Inside the shin tube of a prosthetic leg, two sensor leads meet in a small screwed plug pair. Loose, it would rattle against the tube at every step. We need something to hold it in the middle.

- Plug pair: 7 mm in diameter, on the tube's axis.
- Tube bore: 30 mm, smooth.
- Leads: up to 1.6 mm thick, leaving along the axis at both ends.
- The pair is already screwed together, with both leads fixed at their far ends, when this part goes on.
- It is pushed into the tube by hand and must come out again for service.
- Up to 15 mm of tube length is free.
- The only load is the plug's own few grams, shaken by walking, from -10 to +60 °C, with some damp.
- 5,000 a year.

The part has to grip lightly, damp rattle and go on from the side, because both leads are already fixed. Foam does all three, and a steel-rule die cuts the whole outline from sheet in one stroke.

The disc is 30.6 mm across for a 30 mm bore. That 0.6 mm of squeeze holds it in the tube and closes it on the plug, yet a hand can still push or pull it. The hole is 7 mm, the plug's own diameter.

A 4 mm gap runs from the hole to the rim. A 1.6 mm lead passes it freely. The 7 mm plug cannot fall out through it, but can be pressed through, since the foam gives. The gap also lets damp air past. The collar is 8 mm thick, about half the free length.

The part in FreeCAD (millimetres):

```python
"""Plug collar."""

import FreeCAD as App
import Part
from FreeCAD import Vector

WEDGE_THICK = 8
TUBE_D = 34
TUBE_WALL = 2
TUBE_BORE = TUBE_D - 2 * TUBE_WALL
PAIR_D = 7
PAIR_COLLAR = (TUBE_BORE + 0.6, WEDGE_THICK)
PAIR_COLLAR_GAP = 4

d, thick = PAIR_COLLAR
collar = Part.makeCylinder(d / 2, thick)
bore = Part.makeCylinder(PAIR_D / 2, thick)
gap = Part.makeBox(d, PAIR_COLLAR_GAP, thick, Vector(0, -PAIR_COLLAR_GAP / 2, 0))

result = collar.cut(bore).cut(gap).removeSplitter()
Part.show(result)
```
